- 5,000 a year, for the front body of a self-sealing coolant plug.
- Datum: the face that bears on the tail shell's end. The same face holds a turning sleeve's lip (26 mm bore) against 950 N.
- Ahead: a 23 mm nose for the socket's seal, ending 29 mm from the datum and clear for 19 mm. The sleeve round it has a 34 mm bore.
- Behind: M22 x 1 female thread, 10 mm deep, tightened to 15 N m from the front. Then a 20.2 mm bore from 12.5 to 19 mm, with a 20 x 1.8 mm O-ring in a 22.9 mm groove at 13.5 to 16 mm.
- Inside: a poppet, loaded from behind. Its 13.85 mm head carries an O-ring for a 14 mm bore, in a groove 1 to 3.5 mm from the poppet's front. A 60° (to the axis) shoulder, up to 15.25 mm across, which it reaches 5.04 mm from that front, must stop it flush with the nose. Its 17.85 mm skirt slides 19 mm.
- Flow: at least 100 mm² round the shoulder at 12 mm lift.
- Glycol and water, 20 bar.

Seat, chamber and guide must share one axis, so they are bored together in a piece turned from 6061-T6 bar, then hard anodised for the sliding poppet.

The 14 mm seat is 3.5 mm long and opens at 15° to 14.75 mm, to lead the ring back in. A 60° cone behind it takes the shoulder, metal to metal. The chamber is 19.5 mm across, which leaves 116 mm² round the poppet. A shallow ramp then leads down to the 18 mm guide.

The flange is 33.5 mm across and passes through the sleeve. In front of it a 24 mm hexagon takes a box spanner, since nothing else can be gripped inside the sleeve.

Tightening pulls 15 / (0.2 x 0.022) = 3,400 N on 76 mm² at the thread relief, or 45 MPa.

The plain 20 mm pilot ends in a 20° lead-in that starts at 18.9 mm, small enough to enter the O-ring without cutting it.

CAD program (OpenSCAD, mm):

```openscad
// Valve housing, along x, with the nose's front face at x = 0. The brief's datum is the flange's rear face, at x = 29; the tail shell lies towards +x.

$fn = 96;
eps = 0.125;

EDGE = 0.3;  // edge break
// lead-ins for rings, outside and in the seat; the poppet's stop cone
LEAD_ANGLE = 20;
SEAT_ANGLE = 15;
STOP_ANGLE = 60;
NOSE_D = 23;
NOSE_LEAD = 1;
// hexagon (ISO 272) for a box spanner, 32 outside, that passes between nose and sleeve
DRIVE_X = 23;
DRIVE_AF = 24;
DRIVE_D = 27;
// the sleeve's lip turns on its greased rear face
FLANGE_X = 26.5;
FLANGE_END = 29;
FLANGE_D = 33.5;
JOINT_D = 22;
JOINT_END = 39;
RELIEF_D = 20.5;
RELIEF_W = 2.5;
// the lead-in starts inside the body ring's bore
PILOT_D = 20;
PILOT_LEAD = 1.5;
HOUSING_L = 47.5;
SEAT_D = 14;
SEAT_L = 3.5;
SEAT_LEAD = 1.4;
STOP_X = SEAT_L + SEAT_LEAD;
CHAMBER_D = 19.5;
CHAMBER_END = 20;
GUIDE_D = 18;
GUIDE_X = 24;

// Length of a cone between two diameters, at an angle to the axis.
function run(d0, d1, angle) = abs(d1 - d0) / 2 / tan(angle);

// Change of diameter along a cone.
function rise(length, angle) = 2 * length * tan(angle);

// Outlines, as [x, diameter]
HOUSING_FRONT = [
    [0, NOSE_D - rise(NOSE_LEAD, LEAD_ANGLE)],
    [NOSE_LEAD, NOSE_D],
    [DRIVE_X, NOSE_D],
    [DRIVE_X, DRIVE_D - 2 * EDGE],
    [DRIVE_X + EDGE, DRIVE_D],
    [FLANGE_X, DRIVE_D],
    [FLANGE_X, FLANGE_D - 2 * EDGE],
    [FLANGE_X + EDGE, FLANGE_D]
];
HOUSING_REAR = [
    [FLANGE_END - 2 * EDGE, FLANGE_D],
    [FLANGE_END, FLANGE_D - 4 * EDGE],
    [FLANGE_END, RELIEF_D],
    [FLANGE_END + RELIEF_W, RELIEF_D],
    [FLANGE_END + RELIEF_W + run(RELIEF_D, JOINT_D, 45), JOINT_D],
    [JOINT_END, JOINT_D],
    [JOINT_END + run(JOINT_D, PILOT_D, 45), PILOT_D],
    [HOUSING_L - PILOT_LEAD, PILOT_D],
    [HOUSING_L, PILOT_D - rise(PILOT_LEAD, LEAD_ANGLE)]
];
STOP_D = SEAT_D + rise(SEAT_LEAD, SEAT_ANGLE);
HOUSING_IN = [
    [0, SEAT_D],
    [SEAT_L, SEAT_D],
    [STOP_X, STOP_D],
    [STOP_X + run(STOP_D, CHAMBER_D, STOP_ANGLE), CHAMBER_D],
    [CHAMBER_END, CHAMBER_D],
    [GUIDE_X, GUIDE_D],
    [HOUSING_L - EDGE, GUIDE_D],
    [HOUSING_L, GUIDE_D + rise(EDGE, LEAD_ANGLE)]
];

// The solid between two outlines, along z.
module turned(outside, inside) {
    points = concat(inside, [for (i = [len(outside) - 1 : -1 : 0]) outside[i]]);
    rotate_extrude()
        polygon([for (p = points) [p[1] / 2, p[0]]]);
}

// What is milled off a round of diameter over, to leave a hexagon, along z.
module hexagon(x, end, across, over) {
    translate([0, 0, x - eps])
        linear_extrude(height = end - x + eps)
            difference() {
                circle(r = over);
                circle(d = across / cos(30), $fn = 6);
            }
}

module housing() {
    rotate([0, 90, 0])
        difference() {
            turned(concat(HOUSING_FRONT, HOUSING_REAR), HOUSING_IN);
            hexagon(DRIVE_X, FLANGE_X, DRIVE_AF, DRIVE_D);
        }
}

housing();
```
